The lever of a hand pump is tethered by a link to the rear of the pump body. The link turns on a 6 mm pin between two of these brackets.

- Pump body: S355 steel, flat rear face 80 mm across.
- Pin: crosswise, 18 mm behind the face and 5 mm below its centre.
- Link: 10 mm thick, on the face's centreline, with 0.5 mm clear on each side.
- The pin's retaining clips sit 32 mm apart, outside the pair.
- A screw head 8.5 mm across stands 34 mm to one side of the face's centre.
- Load: the link pulls upwards with up to 3.5 kN, shared by the pair, leaning 6 to 8 degrees towards the body.
- Used outdoors.
- 4,000 a year, two on each pump.

Each lug carries 1.75 kN at 18 mm from the face, or 31.5 Nm. On a root 10 mm thick and 22 mm high that is 31,500 / 807 = 39 MPa, so the lug is lightly loaded. I weld it to the body with 5 mm fillets, along its outer side and across its top and bottom, because a torch doesn't reach between the pair. Their throat is 3.5 mm. The top and bottom fillets, 10 mm long and 22 mm apart, take the whole moment at 31,500 / 22 / 35 = 41 MPa, and the outer one takes the pull at 1,750 / 77 = 23 MPa, so the joint is lightly loaded too.

Two 10 mm lugs with an 11 mm gap measure 31 mm outside, which just goes between the clips. I cut them by laser from S355 plate, which welds well to the body, and paint them with it afterwards. The pin hole is 6.2 mm. It is drilled, because a laser cuts a poor hole when the hole is narrower than the plate is thick.

The lug is 32 mm long, which leaves 10.9 mm of steel beyond the hole. The outer corners are rounded to 4 mm. The shape is symmetrical about the pin's height, so one blank serves both sides.

CAD program (FreeCAD, mm):

```python
"""Lug, lying flat: x runs back from the body's face, y up from the pin's height, which is 5 mm below the face's centre."""

import FreeCAD as App
import Part
from FreeCAD import Vector

BAR_T = 10
CORNER_R = 4
PIN_D = 6
LUG_REACH = 18
LUG_L = 32
LUG_H = 22

lug = Part.makeBox(LUG_L, LUG_H, BAR_T, Vector(0, -LUG_H / 2, 0))
corners = [
    e for e in lug.Edges
    if e.BoundBox.XMin > LUG_L - 0.01 and e.BoundBox.ZLength > BAR_T - 0.01
]
lug = lug.makeFillet(CORNER_R, corners)

pin_hole = Part.makeCylinder((PIN_D + 0.2) / 2, BAR_T, Vector(LUG_REACH, 0, 0))
result = lug.cut(pin_hole)

Part.show(result)
```
